The barrel of an air cylinder guides a sliding piston and holds the two end blocks apart. Measure z from its front end.

- The end blocks bear on its ends at z = 0 and z = 181.0 mm. Each has a 50.68 mm boss that enters 6.35 mm and carries an O-ring, in a groove that starts 2.2 mm from the barrel's end.
- The piston has rubber lip seals for a 50.8 mm bore and a PTFE bearing band. It runs at 300 mm/s, up to 20 double strokes a minute, two shifts.
- Seals go in from either end without being cut. Before they enter, the piston's lips and the O-rings on their bosses are up to 51.7 mm across.
- Four tie rods, 7.18 mm thick, pass outside with their axes 33.05 mm from the centre line. Together they squeeze the barrel with 38 kN.
- Pressure is up to 17.2 bar.
- The whole cylinder has a tight mass limit, so keep this piece light.
- We need 1,000 a year.

Precision-drawn cylinder tube comes with its 50.8 mm bore already to size, so the lathe only faces and chamfers the ends. Aluminium 6063-T6 weighs 0.26 kg here; steel would weigh 0.76 kg. Hard anodising gives the soft metal a wear surface, and the bore is polished to Ra 0.3 µm for the lips.

Clamping sets the wall, not pressure. At 3.175 mm, pressure causes only 14 MPa, while the chamfered ends bear 37,800 N / 406 mm² = 93 MPa. Half that wall would bear about 290 MPa and yield. The outside diameter of 57.15 mm leaves 0.9 mm to each tie rod.

Inside each end, a lead-in opens the bore by 0.6 mm a side over 1.8 mm of length, so that piston seals and O-rings are squeezed in gradually. It ends 0.4 mm before the O-rings' grooves.

The model, in FreeCAD:

```python
"""Tube."""

import FreeCAD as App
import Part
from FreeCAD import Vector

IN = 25.4
BORE = 2 * IN
STROKE = 3 * IN  # net, as sold; the body has the NFPA lengths of a 6 in gross stroke, and stop tube and bosses fill the rest
BOSS_L = 1 / 4 * IN
PISTON_L = 1.125 * IN
STOP_L = 2.5 * IN
TUBE_D = 2.25 * IN  # stock cylinder tube, 2.250 x 2.000 in
TUBE_L = PISTON_L + STOP_L + STROKE + 2 * BOSS_L
TUBE_LEAD, TUBE_LEAD_L = 0.6, 1.8  # eases the piston cups and O-rings in
TUBE_EDGE = 0.2


def half_section(*points):
    """A closed outline of (radius, z) points, to be revolved about z."""
    corners = [Vector(r, 0, z) for r, z in points]
    return Part.Face(Part.makePolygon(corners + corners[:1]))


inner, outer = BORE / 2, TUBE_D / 2
tube = half_section((inner, TUBE_LEAD_L), (inner + TUBE_LEAD, 0),
                    (outer - TUBE_EDGE, 0), (outer, TUBE_EDGE),
                    (outer, TUBE_L - TUBE_EDGE), (outer - TUBE_EDGE, TUBE_L),
                    (inner + TUBE_LEAD, TUBE_L), (inner, TUBE_L - TUBE_LEAD_L)
                    ).revolve(Vector(0, 0, 0), Vector(0, 0, 1), 360)

result = tube
Part.show(result)
```
